Two of this part, one put on from each side, enclose the roll joint at the front of a robot's forearm and keep chips off its screws and gauge. The forearm ends in a round spigot, 222 mm in diameter and 21 mm long; lengths count from the shoulder behind it. In front stands a reducer flange of 189 mm, which doesn't turn, and then a turning neck that is about 126 mm thick where it leaves the cover. What turns inside stays within a 190 mm circle. The hand swings back close to the joint, so the cover must end within 145 mm. The neck, with a hand more than 170 mm wide on its front end, is already bolted on when the cover goes on. It bears no load but knocks and coolant, and has to come off for service. The need is 80 a year.

The opening for the neck is smaller than the hand in front of it, so a one-piece cover couldn't be slid on; hence a half shell. It is printed in PA12 powder. Eighty a year don't repay a mould, and the turned-in front wall needs no draft or split tool.

The outside is 230 mm and the wall 3.8 mm, which leaves 0.2 mm round the spigot. A 45 mm radius leads into the front wall, whose opening of 134 mm clears the neck by about 4 mm. The shell ends 134 mm from the shoulder. It starts 0.5 mm clear of the shoulder, and each half stops 0.15 mm short of the parting plane, so that printing tolerance doesn't hold the halves apart.

Two M4 screws go through the spigot's zone, 10° from the parting edges, where a half shell would otherwise spring open. Their heads sit on flats 1 mm deep. Paint closes the powdery surface against coolant.

CAD program (OpenSCAD, mm):

```openscad
/* Nose shell. */

$fn = 96;
eps = 0.01;

clear_4 = 4.5;  // ISO 273 medium

flange_z = [32, 52];  // of the wrist reducer, from its carrier's face
roll_face = 745;
fore_nose = roll_face - flange_z[1];
spigot_length = 21;
shell_d = 230;
shell_t = 3.8;
shell_end = 806;
shell_r = 45;
shell_mouth = 134;
shell_screw_angles = [100, 260];
shell_screw_z = 10;
shell_screw_sink = [9, 1];  // diameter, depth
shell_screw_depth = 6;
shell_bottom = 0.5;
split_gap = 0.15;

length = shell_end - fore_nose + spigot_length;

// Half section of the rounded nose, set in by wall.
module outline(wall) {
    offset(r = shell_r - wall, $fn = 128)
        translate([0, -length])
            square([shell_d / 2 - shell_r, 2 * length - shell_r]);
}

module profile() {
    intersection() {
        difference() {
            outline(0);
            outline(shell_t);
        }
        translate([shell_mouth / 2, shell_bottom])
            square([shell_d, length]);
    }
}

// Counterbored screw hole; its mouth is at the origin and it runs along +z.
module screw_hole() {
    cylinder(d = clear_4, h = shell_screw_depth);
    translate([0, 0, -eps])
        cylinder(d = shell_screw_sink[0], h = shell_screw_sink[1] + eps);
}

difference() {
    rotate([0, 0, 90])
        rotate_extrude(angle = 180, $fn = 288)
            profile();

    translate([-split_gap, -shell_d, -1])
        cube([split_gap + 1, 2 * shell_d, length + 2]);

    for (a = shell_screw_angles)
        rotate([0, 0, a])
            translate([shell_d / 2, 0, shell_screw_z])
                rotate([0, -90, 0])
                    screw_hole();
}
```
